Two plates form the fork at the upper end of a robot's arm and hold the elbow pin, 39.98 mm in diameter. Taking the pin's axis as datum, the arm's box tube, 150 mm deep and 150 mm wide with 6 mm walls, begins 250 mm away, and each plate lies on one of its sides; a 66 mm cap is clamped against one plate's outer face and a 50 mm spacer against the other's. The elbow is loaded with up to 30 kN along the arm in an emergency stop, shared by both plates and reversing in daily work, and 300 plates are made a year.

Each plate takes 15 kN from the pin into the tube's side, with loads that reverse, so the weld's end matters more than the plate's strength.

I use 20 mm S355, laser-cut, with the pin's hole bored to 40 mm. The pin presses on it with 15,000 / (40 × 20) = 19 MPa, and the thickness holds the pin square. Round the pin the radius is 66 mm, so the section beside the hole sees only 15,000 / (92 × 20) = 8 MPa.

From there the outline widens in straight lines to the tube's full 150 mm, which it reaches 120 mm from the pin. It ends 400 mm from the pin, so 150 mm overlap the tube and give long welds.

At the far end a 14 mm bevel thins the plate to 6 mm, the same as the tube's wall. Force passes over gradually there, instead of at a 20 mm step. A small lead-in helps the pin enter.

CAD program (CadQuery, mm):

```python
"""Elbow cheek."""

from math import acos, atan2, cos, hypot, sin
import cadquery as cq

CHEEK_T = 20
BEVEL = 14
FRONT_TOP = (66, 120, 400, 75)
PIN_D = 40
LEAD = 0.5


def cheek(size):
    """A fork's cheek: its pin at the origin, its bevelled end toward +x, its outer face up."""
    radius, full, length, half = size
    # where the flank from (full, half) touches the round end
    angle = atan2(half, full) + acos(radius / hypot(full, half))
    x, y = radius * cos(angle), radius * sin(angle)
    return (
        cq.Workplane("XY")
        .moveTo(x, -y)
        .lineTo(full, -half)
        .lineTo(length, -half)
        .lineTo(length, half)
        .lineTo(full, half)
        .lineTo(x, y)
        .threePointArc((-radius, 0), (x, -y))
        .close()
        .extrude(CHEEK_T)
        .faces(">Z")
        .edges(">X")
        .chamfer(BEVEL)
        # a bore that fits, with its lead-in
        .copyWorkplane(cq.Workplane("XY", origin=(0, 0, CHEEK_T)))
        .cskHole(PIN_D, PIN_D + 2 * LEAD, 90)
    )


result = cheek(FRONT_TOP)
```
